This plate joins a linear stage's body to its drive housing and stops the carriage. Datum: bottom centre of the face toward the body; x across, z up.

- Body, 118 wide, 53.5 high: M4 at (±55.5, 46) and (±51, 5); 4 mm dowels at (±46, 25), standing out 5.
- Housing on the other face, x = ±39, z = 2 to 64: M5 at (±25, 12) and (±25, 54), reachable only from the body's side; dowels at (±32, 19), also 5 out.
- A 25 wide belt passes at z = 12 to 16 and 50 to 54.
- Two 15 mm buffers with M4 x 6 studs at (±19.5, 62.5) push with 8 kN together. Then an 18 wide metal nose strikes at z = 43 to 49.
- Grease nipples, 6.4 across, reach 4.1 past the face at (±35, 48.5).
- A cover, 107.5 wide, top at z = 76, rests at z = 67.5, with M4 at x = ±40, 4 beyond the body's end.

800 a year.

The plate is milled from 6061-T6 flat bar in three set-ups, one per face and one from above for the cover's threads. It is 10 mm thick. The M5 heads must sink 5.5 mm into the body's side, which leaves 4.5 mm under them. The nipples get pockets 9 mm wide and 6.5 mm deep, which leaves 2.4 mm beyond their tips and 3.5 mm of plate.

The belt passes through two slots, 34 x 7 mm, instead of one opening. The web between them, z = 18 to 48, is what the metal nose strikes. The buffers' centres lie 1.5 mm below the housing's top edge, so the housing stiffens the plate behind their lower half.

For the cover, a rebate 8 mm deep leaves a 2 mm lip that hides its end. The cover bears only on the two eaves, where its M4 threads go 8.5 mm down. Dowel holes are 4.1 mm, an easy slip fit.

The part in build123d (millimetres):

```python
"""Drive plate."""

from build123d import *

THREAD_PITCH = {3: 0.5, 4: 0.7, 5: 0.8}
TAP_DRILL = {3: 2.5, 4: 3.3, 5: 4.2}
CLEARANCE = {3: 3.4, 4: 4.5, 5: 5.5}
COUNTERBORE = {4: 8, 5: 10}
HEAD_SINK = {4: 4.5, 5: 5.5}
LEAD_IN = 0.3
DOWEL_SLIP = (4.1, 5.5)  # diameter, depth: drilled here for the dowels of body and housing
BASE_W = 118
SEAT_Z = 30
PORT = (55.5, 46)
LOW_SCREW = (51, 5)
BASE_DOWEL = (46, 25)
RAIL_X = 35
BLOCK_H = 24
NIPPLE_DROP = 5.5
RIDE_Z = SEAT_Z + BLOCK_H  # block tops, carriage underside and the back of the belt
AXIS_Z = 33
TOP_Z, CROWN_X, CROWN_T = 76, 31, 2.5
EAVE_Z, EAVE_X, EAVE_T = 71, 35.5, 3.5
COVER_W = 107.5
COVER_R = 5.4
SKIRT_Z = 65
UNDER_CROWN_X, UNDER_EAVE_X, BLEND_R = 26.5, 32, 4
COVER_SCREW_X = 40
COVER_PLAY = 0.3
COVER_SEAT_Z = EAVE_Z - EAVE_T
PLATE_T, REBATE, PLATE_EDGE = 10, 8, 0.4
HAUNCH_Z = (50, 55)
SCOOP_X = 48.5
PORT_NOTCH = 5  # the upper counterbores open to the edge with blunt lips
COVER_TAP_DEPTH = 8.5
RUN_SLOT = (34, 7)  # one for each run of the belt; the web between them is the carriage's metal stop
NIPPLE_RELIEF = (9, 6.5)  # diameter, depth
BUFFER_X, BUFFER_Z = 19.5, 62.5
BUFFER = (15, 10, 4, 6)  # diameter, height, stud size and length
BUFFER_TAP_DEPTH = 7.1
POCKET_H = 44
HOUSING_SCREW = (25, 21)
HOUSING_DOWEL = (32, -14)
BORE_LEAD_IN = 0.5
RUN_SLOTS = [(0, AXIS_Z + side * (POCKET_H - RUN_SLOT[1]) / 2) for side in (1, -1)]
DOWN = (Align.CENTER, Align.CENTER, Align.MAX)


def pair(x, y):
    return [(x, y), (-x, y)]


def four(x, y):
    return [(x, y), (-x, y), (-x, -y), (x, -y)]


END_SCREWS = pair(*PORT) + pair(*LOW_SCREW)
HEAD_SCREWS = [(x, AXIS_Z + z) for x, z in four(*HOUSING_SCREW)]
HEAD_DOWELS = pair(HOUSING_DOWEL[0], AXIS_Z + HOUSING_DOWEL[1])


def front(y):
    """The face at y that looks toward the drive end; its second axis is up."""
    return Plane((0, y, 0), x_dir=(1, 0, 0), z_dir=(0, -1, 0))


def back(y):
    """The face at y that looks toward the far end; its second axis is up."""
    return Plane((0, y, 0), x_dir=(-1, 0, 0), z_dir=(0, 1, 0))


def outline(corners):
    """A face through the corners (x, y) or (x, y, radius)."""
    with BuildSketch() as sketch:
        with BuildLine():
            Polyline(*[corner[:2] for corner in corners], close=True)
        make_face()
        for x, y, radius in (corner for corner in corners if len(corner) > 2):
            fillet(sketch.vertices().sort_by_distance((x, y, 0))[0], radius)
    return sketch.sketch


def symmetric(half):
    """A face from the corners of its right half, listed upward."""
    return outline(half + [(-x, *rest) for x, *rest in reversed(half)])


def holes(face, spots, *steps, lead_in=0):
    """Cuts stepped holes, each step a (diameter, depth), into a face of the part being built."""
    with Locations(face), Locations(*spots):
        for d, depth in steps:
            Cylinder(d / 2, depth, align=DOWN, mode=Mode.SUBTRACT)
        if lead_in:
            Cone(steps[0][0] / 2, steps[0][0] / 2 + lead_in, lead_in, align=DOWN, mode=Mode.SUBTRACT)


def core_depth(size, depth):
    """How deep the tap drill goes for a thread of that depth."""
    return round(depth + 1.5 * THREAD_PITCH[size] + 0.2, 1)


def tapped(face, spots, size, depth, lead_in=LEAD_IN):
    holes(face, spots, (size, depth), (TAP_DRILL[size], core_depth(size, depth)), lead_in=lead_in)


def counterbored(face, spots, size, depth, sink=None, lead_in=0):
    holes(face, spots, (COUNTERBORE[size], sink or HEAD_SINK[size]), (CLEARANCE[size], depth), lead_in=lead_in)


def plate_outline():
    return symmetric([(BASE_W / 2, 0, 2), (BASE_W / 2, HAUNCH_Z[0], 7), (COVER_W / 2, HAUNCH_Z[1], 5), (COVER_W / 2, EAVE_Z, COVER_R),
                      (EAVE_X, EAVE_Z, BLEND_R), (CROWN_X, TOP_Z, BLEND_R)])


def rebate_outline():
    """What is cut from a plate for the cover, which bears on the two eaves only."""
    ledge, out = SKIRT_Z - COVER_PLAY, BASE_W / 2 + 4
    return symmetric([(UNDER_CROWN_X - 0.2, TOP_Z - CROWN_T - COVER_PLAY, BLEND_R), (UNDER_EAVE_X - 0.5, COVER_SEAT_Z, BLEND_R), (SCOOP_X, COVER_SEAT_Z, 2),
                      (SCOOP_X + COVER_SEAT_Z - ledge, ledge, 3.2), (out, ledge), (out, TOP_Z + 8)])


def end_plate():
    """The plate with all that the body and the cover need. The inner face, toward the body, lies at y = 0, the outer one toward -y."""
    with BuildPart() as plate:
        extrude(front(0) * plate_outline(), PLATE_T)
        chamfer(plate.faces().sort_by(Axis.Y)[0].edges(), PLATE_EDGE)
        extrude(front(0) * rebate_outline(), REBATE, dir=(0, -1, 0), mode=Mode.SUBTRACT)
        counterbored(front(-PLATE_T), END_SCREWS, 4, PLATE_T, lead_in=PLATE_EDGE)
        with BuildSketch(front(-PLATE_T)), Locations(*pair(BASE_W / 2, PORT[1])):
            Rectangle(BASE_W - 2 * PORT[0], PORT_NOTCH)
        extrude(amount=-HEAD_SINK[4], mode=Mode.SUBTRACT)
        holes(back(0), pair(*BASE_DOWEL), DOWEL_SLIP, lead_in=LEAD_IN)
        tapped(Plane.XY.offset(COVER_SEAT_Z), pair(COVER_SCREW_X, -REBATE / 2), 4, COVER_TAP_DEPTH)
    return plate.part


with BuildPart() as plate:
    add(end_plate())
    with BuildSketch(front(0)), Locations(*RUN_SLOTS):
        SlotOverall(*RUN_SLOT)
    extrude(amount=PLATE_T, mode=Mode.SUBTRACT)
    sides = plate.faces().filter_by(Axis.Y).sort_by(SortBy.AREA)[-2:]
    chamfer([edge for side in sides for slot in side.inner_wires().sort_by(SortBy.LENGTH)[-2:] for edge in slot.edges()], BORE_LEAD_IN)
    counterbored(back(0), HEAD_SCREWS, 5, PLATE_T)
    holes(back(0), pair(RAIL_X, RIDE_Z - NIPPLE_DROP), NIPPLE_RELIEF)
    tapped(back(0), pair(BUFFER_X, BUFFER_Z), BUFFER[2], BUFFER_TAP_DEPTH)
    holes(front(-PLATE_T), HEAD_DOWELS, DOWEL_SLIP, lead_in=LEAD_IN)

result = plate.part
```
